This part closes the greased gear of a robot joint toward its motor, centres gear and housing on each other, and carries the motor shaft's rear bearing and lip seal. With z = 0 at the housing's seat and z rising toward the motor, the housing offers an 84 mm bore above 0 and twelve M4 threads on a 102 mm circle; the gear's 110 mm face lies at -5, with a sunk O-ring of 93 × 1.5 mm that seals against this part, a 90 mm centring bore 2.4 mm deep and free room inside 61 mm down to -20; the seal (40 mm outside, 4 wide) starts at -8.5 and the bearing (37 mm outside, 7 wide) at -2.5; the motor's coils fill 52 to 78 mm diameter from +1, and its rotor starts at +7. A brake blow loads the bearing with 1.1 kN across the axis. The yearly need is 4,500.

All the seats are round and share one axis, so the plate is turned from 6061-T6 bar and then drilled with twelve 4.5 mm holes.

A 5 mm disc lies clamped between gear and housing. Spigots of 89.96 mm and 83.9 mm centre it in the two bores; the second is a thin rim that stays outside the coils.

The bearing sits in a nose that reaches inside the coils to +6, 1 mm short of the rotor. The nose is 43 mm across, so its wall is 3 mm and the coils are 4.5 mm away. The blow presses the seat with 1,100 / (37 × 7) = 4.2 MPa.

The bearing goes in from the gear's side through the wider seal seat, up to a shoulder with a 34.6 mm bore. A 20° cone leads the seal in after it.

The part in build123d (millimetres):

```python
"""Large end plate. Here z = 0 is the joint's coupling face, so the housing's seat, the brief's zero, lies at z = 46."""

from math import cos, radians, sin, tan
from types import SimpleNamespace as Sizes
from build123d import *

WRIST_STEP = 94.65
LARGE = Sizes(
    name="Large", rated=108, peak=150,
    r=58, port_r=57.3, blend=12, wall=3.5, centre=65.2, side=70.65,  # barrel and side branch
    rim=38, top=65.5, top_tilt=7, band=4, bead=1.5,  # cap: heights over the centre
    crown=((0, 0), (1.3, 0.25), (2.8, 0.5), (4.7, 0.73), (7, 0.89), (9.8, 0.975), (13, 1)),  # inset, share of the height
    post_r=49, posts={45: 16, 135: 6, 225: 6, 315: 16},  # angle of each cap screw: length of its standoff
    flange_d=115.5, flange_t=3.5, mouth_z=8.5,
    screw=4, coupling_d=100, coupling_step=30, coupling_length=12, washer=(8, 0.8), twist=8, pilot_d=88, pilot_h=1.5,  # keyhole coupling
    mouth_d=112.6, slide_bore=109.5, slide_top=13,  # slide ring and its room
    gear_d=110, gear_circle=102, gear_screws=12, gear_screw=35, race_d=90, race_z=19, spline_z=38, plate_z=41, seat_z=46,  # size 25 gear
    ring_d=85, ring_bore=64, ring_circle=77, ring_screws=16, ring_screw=25, ring_head_z=4, ring_z=10, ring_top=20, ring_lip=(89, 13), cord=1.5, ring_seal=67, plate_seal=93,
    bearing=(25, 37, 7), bearing_name="6805", front_z=4.5, rear_z=43.5, abutment=27.4, seal=(30, 40, 4), seal_z=37.5, plate_wall=3,
    shaft_d=24, shaft_bore=20, flats=22.5, cam_seat=28, guide_bore=15, steady=(17, 23, 4), steady_name="6703",
    stator_d=84, gap_d=48, stack=(53, 73), coil=6, slots=18, poles=16, shelf_z=55, deck_z=83, deck_hole=40, lead_y=14, lead_hole=7,  # motor
    star_r=45.6, star_hub=32, spokes=3, spoke_root=11, spoke_blend=8, spoke_window=(19, 33.5), pin=(47, 90), clip=(22.9, 1.2, 30), shim=(36, 1),  # brake
    clutch=(0.5, 440),  # its wave spring's strip and newtons: at friction 0.15 the star slips at 1.9 N m, 1.5 to 2.3 over all tolerances; the full load puts 1.05 on it
    hub_d=32, hub_angle=200, disc_d=56, disc_bore=27, head_angle=270, magnet_d=30, magnet_angle=240, sensor_angle=180, cover_r=31,  # encoders
    board_r=53.5, board_flat=46, heat_pads=(67, 113), power_wire="AWG18 PTFE flex", phase_wire="AWG16 PTFE", phase_amps=11.7, slack=(26, 7), arches=(51, 65), tails=(58, 60), leads=(71, 19, 16, 25),
    sockets={"J1": (39, 12), "J2": (39, -7), "J3": (39, -35), "J4": (39, -23), "J5": (39, 31.5), "J6": (44, 64), "J7": (42, 241), "J8": (40, 180), "J9": (41, -61)},
)
SMALL = Sizes(
    name="Small", rated=14, peak=28,
    r=37.5, port_r=37, blend=8, wall=3, centre=47.3, side=WRIST_STEP - 47.3,
    rim=24, top=54, top_tilt=0, band=4, bead=1.4,
    crown=((0, 0), (0.5, 0.2), (1, 0.4), (1.6, 0.6), (2.4, 0.77), (4, 0.9), (6.5, 0.975), (9.5, 1)),
    post_r=30, posts={60: 8, 180: 8, 300: 8},
    flange_d=75, flange_t=3, mouth_z=7.5,
    screw=3, coupling_d=62, coupling_step=36, coupling_length=10, washer=(6, 0.5), twist=10, pilot_d=52, pilot_h=1.5,
    mouth_d=72, slide_bore=69.7, slide_top=9.5,
    gear_d=70, gear_circle=64, gear_screws=8, gear_screw=25, race_d=54, race_z=13, spline_z=26.5, plate_z=29, seat_z=32,  # size 14 gear
    ring_d=50, ring_bore=36, ring_circle=44, ring_screws=8, ring_screw=16, ring_head_z=3, ring_z=7.5, ring_top=13.5, ring_lip=(53, 9.5), cord=1, ring_seal=37.5, plate_seal=56,
    bearing=(15, 24, 5), bearing_name="6802", front_z=3.5, rear_z=29.5, abutment=17, seal=(19, 27, 4), seal_z=24, plate_wall=2.2,
    shaft_d=14, shaft_bore=11, flats=12.8, cam_seat=17, guide_bore=8, steady=(10, 15, 4), steady_name="6700",
    stator_d=50, gap_d=27, stack=(36.5, 48.5), coil=3.5, slots=12, poles=10, shelf_z=39, deck_z=56, deck_hole=26, lead_y=9, lead_hole=5,
    star_r=26.7, star_hub=19, spokes=4, spoke_root=5.5, spoke_blend=4, spoke_window=(), pin=(28.5, 120), clip=(13.4, 1, 18), shim=(21, 0.5),
    clutch=(0.22, 100),  # slips at 26 N m on the joint, 21 to 32 over all tolerances; the full load puts 13 on it, and the gear bears 36
    hub_d=21, hub_angle=245, disc_d=36, disc_bore=18, head_angle=245, magnet_d=20, magnet_angle=150, sensor_angle=157, cover_r=19,
    board_r=33.5, board_flat=30, heat_pads=(), power_wire="AWG22 PTFE flex", phase_wire="AWG22 PTFE", phase_amps=2.5, slack=(17, 5.5), arches=(39, 49), tails=(60, 55), leads=(65, 14, 12, 18),
    sockets={"J1": (24.5, 9), "J2": (24.5, -17), "J3": (22.6, -41), "J4": (28.6, -39.5), "J5": (25, 40), "J6": (27, 86), "J7": (27.5, 203), "J8": (28, 157)},
)
EASE = 0.3
SLIP = 0.04
RACE_PLAY = 0.02
PILOT_PLAY = 0.1
SEAL_CONE = 20
SEAL_MOUTH = 1
RACE_SHOULDER, ROTOR_GAP = 1.2, 1
SPACER_PROUD = 0.3
BOARD_LIFT = 8
BOARD_T = 1.6
COVER_LIFT = 16
STAR_LIFT = 3
STAR_T = 1.5
WAVE_H = 5.5
HUB_TOP = 18.5
MAGNET_NOSE = 0.4
CODE_INSET, CODE_DENSITY = 2, 40  # the track's middle from the disc's rim, and lines for each mm of its radius: one pitch, so one read head for both discs
CLEAR = {2: 2.2, 2.5: 2.7, 3: 3.4, 4: 4.5, 6: 6.6}
DOWN = (Align.CENTER, Align.CENTER, Align.MAX)
CUT = Mode.SUBTRACT
for size in (LARGE, SMALL):
    size.rim_z = size.centre + size.rim
    size.star_z = size.deck_z + STAR_LIFT
    size.board_z = size.deck_z + BOARD_LIFT
    size.parts_z = size.board_z + BOARD_T
    size.cover_z = size.parts_z + COVER_LIFT
    size.lead_z = size.stack[1] + size.coil / 2
    size.wave_z = size.star_z - size.shim[1] - WAVE_H
    size.shim_zs = (size.wave_z - size.shim[1], size.star_z - size.shim[1], size.star_z + STAR_T)
    size.clip_zs = (size.shim_zs[0] - size.clip[1], size.shim_zs[2] + size.shim[1])
    size.track_top = size.rear_z - (size.seal[0] - size.abutment) / 2 / tan(radians(SEAL_CONE))
    size.spacer_z, size.seat_end = size.rear_z + size.bearing[2], size.stack[0] - SPACER_PROUD
    size.nose_d, size.nose_z = size.bearing[1] + 2 * size.plate_wall, size.stack[0] - ROTOR_GAP
    size.code_lines = round(CODE_DENSITY * (size.disc_d / 2 - CODE_INSET))
    size.guide_d = size.steady[0]
    size.magnet_z = size.deck_z + HUB_TOP + MAGNET_NOSE
    size.thread = 2.5 * size.screw
    size.head_r = size.disc_d / 2 + 2.5
    size.sensor_r = size.magnet_d / 2 + 1.5


def polar(r, angle, z=0):
    return (r * cos(radians(angle)), r * sin(radians(angle)), z)


def bolt_circle(d, count, z=0, start=0):
    return [polar(d / 2, start + 360 * k / count, z) for k in range(count)]


def half_section(*corners):
    """A section to revolve about z, through (diameter, z); a third number is that corner's chamfer, or its radius if negative."""
    with BuildSketch(Plane.XZ) as section:
        Polygon(*[(c[0] / 2, c[1]) for c in corners], align=None)
        for d, z, ease in (c for c in corners if len(c) == 3):
            corner = section.vertices().sort_by_distance((d / 2, z, 0))[0]
            chamfer(corner, ease) if ease > 0 else fillet(corner, -ease)
    return section.sketch


def drilled(places, d, depth):
    with Locations(*places):
        Cylinder(d / 2, depth, align=DOWN, mode=CUT)


s = LARGE

(_, seal, seal_w), (_, outer, width) = s.seal, s.bearing
race, shoulder, hub, gear, seat = outer + RACE_PLAY + 0.01, outer - 2 * RACE_SHOULDER, seal + 2 * s.plate_wall, s.race_d - SLIP, s.stator_d - PILOT_PLAY
mouth, mouth_z, step = seal + 2 * SEAL_MOUTH * tan(radians(SEAL_CONE)), s.seal_z - SEAL_MOUTH, s.plate_z - 1
with BuildPart() as piece:
    revolve(half_section((mouth, mouth_z), (hub, mouth_z, EASE), (hub, step), (gear, step, EASE), (gear, s.plate_z), (s.gear_d, s.plate_z, EASE), (s.gear_d, s.seat_z, EASE),
                         (seat, s.seat_z), (seat, s.seat_z + 2, EASE), (s.stator_d - 3, s.seat_z + 2), (s.stator_d - 3, s.seat_z), (s.nose_d, s.seat_z), (s.nose_d, s.nose_z, EASE),
                         (shoulder, s.nose_z), (shoulder, s.rear_z + width), (race, s.rear_z + width), (race, s.seal_z + seal_w, EASE), (seal, s.seal_z + seal_w), (seal, s.seal_z)), Axis.Z)
    drilled(bolt_circle(s.gear_circle, s.gear_screws, s.seat_z), CLEAR[s.screw], s.seat_z - s.plate_z)

result = piece.part
```
